A toy drone's camera pod hangs between two upright walls. We need the outer housing for the right-hand wall. It must keep the pod's pivot in place and hide the leads.

Positions in mm: x left, y aft, z up. The wall's outer face is at x -19.6; aft of y -40 it bends inward to the hull at about (-12, -29). Seen from the side, the wall reaches forward to y -59.1 and stands from z 9.2 to 28.1; its top slopes down to z 26.4 at the front, where the corners are rounded to 7 mm below and 7.5 mm above. The pivot ends in a 5 mm square stub, centred on y -49, z 18 and reaching x -20.4. It lies in a slot that is open at the top, and a knock on the pod can lift it with 5 N. Five leads of 0.5 to 0.8 mm leave through the stub, turn at x -23.5 and run aft into the hull.

Two screw points are ready: (-24.6, -54.9), facing up at z 20.3, and (-20.2, -37.2), facing down at z 10.45. A folded arm ends in a round of 14.6 mm at (-29.9, -29.4) and must not touch. Yearly need: 100,000.

The slot holds the stub on three sides, so this part has to close the fourth. A rib 1.2 mm wide comes in from the outer wall and ends at z 20.6, 0.1 mm above the stub. The stub can then neither turn nor lift out.

The part is a thin shell in ABS, injection moulded, with walls of about 1 mm. It draws sideways off the yoke wall; small slides from above and below form the two screw holes. The outer face lies at x -28. That leaves about 7 mm beside the yoke wall, and the leads need nearly 5 mm of it to turn.

The aft face runs on a slant from about y -40 to y -30, beside the bend in the wall. It stays 2 mm clear of the folded arm's end.

One screw goes in from above, through a 1 mm floor in a recess that sinks its head. The other goes in from below. Together they hold both ends of the shell.

CAD program (CadQuery, mm):

```python
"""Right cheek."""

import math
import cadquery as cq

WALL = 1.0
DRAFT = math.tan(math.radians(0.6))
FILLET = WALL / 2  # in the inside corners between walls
CLEAR = 1.6
RECESS = 3.2
TILT_Y = -49
TILT_Z = 18
YOKE_X, YOKE_THICK, YOKE_BEND, YOKE_ROOT = 18.4, 1.2, -40, (10.3, -29.2)
CHEEK_X, CHEEK_BAND = 28, 26.2
CHEEK_SIDE = [(-59.1, 9.2, 7), (-28, 9.2), (-28, 28.1), (-40, 28.1), (-59.1, 26.4, 7.5)]
CHEEK_PLAN = [(9, -62), (30, -62), (30, -42.2), (17.1, -30.4), (9, -30.4)]
CHEEK_SCREW, CHEEK_SCREW_Z = (24.6, -54.9), 21.4
HEEL_SCREW = (20.2, -37.2)  # beside the bend in the yoke wall, where the cheek has room for a boss
RING_STUB = 5


def rectangle(u0, u1, v0, v1):
    return [(u0, v0), (u1, v0), (u1, v1), (u0, v1)]


def outline(corners, x, inset=0):
    """The closed wire of these (y, z, radius) corners at x, moved inward by inset."""
    spots = [cq.Vector(c[0], c[1], 0) for c in corners]
    wire = cq.Workplane("YZ", origin=(x, 0, 0))
    for k, corner in enumerate(corners):
        come = (spots[k] - spots[k - 1]).normalized()
        go = (spots[(k + 1) % len(spots)] - spots[k]).normalized()
        half = come.getAngle(go) / 2
        left = cq.Vector(0, 0, 1).cross(come + go).normalized()
        tip = spots[k] + left * (inset / math.cos(half))
        radius = corner[2] - inset if len(corner) > 2 else 0
        start = tip - come * (radius * math.tan(half))
        wire = wire.lineTo(start.x, start.y) if k else wire.moveTo(start.x, start.y)
        if radius:
            middle = tip + left * (radius / math.cos(half) - radius)
            end = tip + go * (radius * math.tan(half))
            wire = wire.threePointArc((middle.x, middle.y), (end.x, end.y))
    return wire.close().val()


def stack(corners, levels):
    """An outline lofted through levels of (x, inset): drafts, chamfers and crowns."""
    return cq.Workplane(obj=cq.Solid.makeLoft([outline(corners, x, inset) for x, inset in levels], True))


def slab(corners):
    """A plan extruded square."""
    return cq.Workplane("XY").polyline(corners).close().extrude(40)


def rib(corners, root, tip):
    """An outline extruded with draft, true size at its tip."""
    return stack(corners, [(root, -abs(tip - root) * DRAFT), (tip, 0)])


def rounded(body, where, radius=FILLET):
    """With a radius on those of its sharp edges whose middles lie where asked. On a core, it gives the moulding its fillets."""
    solid = body.val()

    def sharp(edge):
        middle = edge.positionAt(0.5)
        if not where(middle):
            return False
        normals = [face.normalAt(middle) for face in edge.ancestors(solid, "Face").Faces()]
        return math.degrees(normals[0].getAngle(normals[-1])) > 25

    return body.edges().filter(sharp).fillet(radius)


# The left cheek's skin, and the room inside it
skin = stack(CHEEK_SIDE, [(YOKE_X - 8, -0.08), (CHEEK_BAND, 0.09), (CHEEK_X, 2.2)]).intersect(slab(CHEEK_PLAN))
room = stack(
    CHEEK_SIDE, [(YOKE_X - 9, WALL), (CHEEK_BAND - 0.5, WALL + 0.2), (CHEEK_X - WALL - 0.1, 2.7)]
).intersect(slab([(5, -62), (30, -62), (30, -43.6), (11, -26.2), (5, -26.2)]))
block = rib(rectangle(-60, CHEEK_SCREW[1] + 2.7, CHEEK_SCREW_Z - WALL, 30), CHEEK_X, CHEEK_SCREW[0] - 2.7)

# All the room from x 0 to a gap outside the yoke wall
gap = 0.15
yoke_room = slab(
    [
        (0, YOKE_ROOT[1]),
        (0, -62),
        (YOKE_X + YOKE_THICK + gap, -62),
        (YOKE_X + YOKE_THICK + gap, YOKE_BEND + 0.4),
        (YOKE_ROOT[0] + 1.5 + 1.2 * gap, YOKE_ROOT[1]),
    ]
)

# holds the pivot ring down
keeper_z = TILT_Z + RING_STUB / 2 + 0.1
keeper = rib(rectangle(TILT_Y - 0.6, TILT_Y + 0.6, keeper_z, 26.5), CHEEK_X, YOKE_X + 0.1).intersect(
    stack(CHEEK_SIDE, [(10, 0.4), (CHEEK_BAND - 0.2, 0.6), (CHEEK_X - 0.5, 2.4)])
)

# The recess for a tapping screw's head, and its clearance hole
mouth, end = 32, CHEEK_SCREW_Z - WALL - 0.1
head_hole = (
    cq.Workplane("XZ", origin=(*CHEEK_SCREW, 0))
    .polyline(
        [
            (0, mouth),
            (RECESS / 2 + (mouth - CHEEK_SCREW_Z) * DRAFT, mouth),
            (RECESS / 2, CHEEK_SCREW_Z),
            (CLEAR / 2, CHEEK_SCREW_Z),
            (CLEAR / 2, end),
            (0, end),
        ]
    )
    .close()
    .revolve(360, (0, 0), (0, 1))
)
heel_hole = cq.Workplane("XY", origin=(*HEEL_SCREW, 4)).circle(CLEAR / 2).extrude(6.5)

left_cheek = (
    skin.cut(rounded(room, lambda at: at.x > 12 and at.y < -28.5).cut(block))
    .cut(yoke_room)
    .union(keeper)
    .cut(head_hole)
    .cut(heel_hole)
)

result = left_cheek.mirror("YZ")
```
